- Three lamps on each driverless truck throw a warning line on the floor. This part holds one and lets it be tilted to aim the line. 900 a year.
- Datum: the middle of the upright mounting face.
- The face has two M5 fixing points, 24 mm left and right, and a cable hole at the datum for a 4 mm cable in a 14 mm push-in bush.
- The lamp is 82 mm wide and weighs 0.27 kg. It has an M5 thread in each end, on its horizontal tilting axis, 8 mm above the middle.
- Its body reaches 44 mm from that axis at the farthest corner, and it must be able to turn right round.
- Shocks of 5 g from floor joints.
- People pass close by, so no sharp corners.

The lamp is held at both ends, so a U from one strip does the job. I use 3 mm S235, laser-cut and bent, with 82 mm between the arms so that the lamp's ends sit against them. The two end screws clamp the chosen angle.

The pivot holes are 62 mm from the mounting face. Less the 3 mm base, that is 59 mm, and the farthest corner sweeps 44. The remaining 15 mm clear the screw heads and let the cable bend.

The strip is 32 mm wide. The arms run 14 mm past the pivot, and their corners have a 12 mm radius, because people brush past. The base has 5.5 mm holes at 24 mm each side and a 14 mm hole for the cable's bush. At 5 g the lamp weighs only 13 N, so stiffness to the touch sets the sheet, not strength.

The part in CadQuery (millimetres):

```python
"""Lamp bracket, drawn lying on its mounting face. The origin is the datum; Z points away from the wall, and Y points up it."""

import cadquery as cq

SIDES = (-1, 1)
CLEAR = {3: 3.4, 4: 4.5, 5: 5.5, 6: 6.6, 8: 9, 10: 11, 12: 13.5, 16: 17.5}  # ISO 273 clearance holes
SHEET = 3
LAMP_REACH = 62
LAMP_W = 82
LAMP_SCREW = 24

half, reach = LAMP_W / 2 + SHEET, LAMP_REACH + 14

inner = (
    cq.Workplane("XY", origin=(0, 0, SHEET))
    .box(LAMP_W, 2 * 16, reach, centered=(True, True, False))
    .edges("|Y and <Z")
    .fillet(SHEET)
)

part = (
    cq.Workplane("XY")
    .box(2 * half, 2 * 16, reach, centered=(True, True, False))
    .edges("|Y and <Z")
    .fillet(SHEET + SHEET)
    .cut(inner)
    .edges("|X and >Z")
    .fillet(12)
)

part = (
    part.copyWorkplane(cq.Workplane("YZ", origin=(half, 0, LAMP_REACH)))
    .pushPoints([(0, 0)])
    .hole(CLEAR[5], 2 * half)
    .copyWorkplane(cq.Workplane("XY", origin=(0, 0, SHEET)))
    .pushPoints([(s * LAMP_SCREW, 0) for s in SIDES])
    .hole(CLEAR[5], SHEET)
    .pushPoints([(0, 0)])
    .hole(14, SHEET)
)

result = part
```
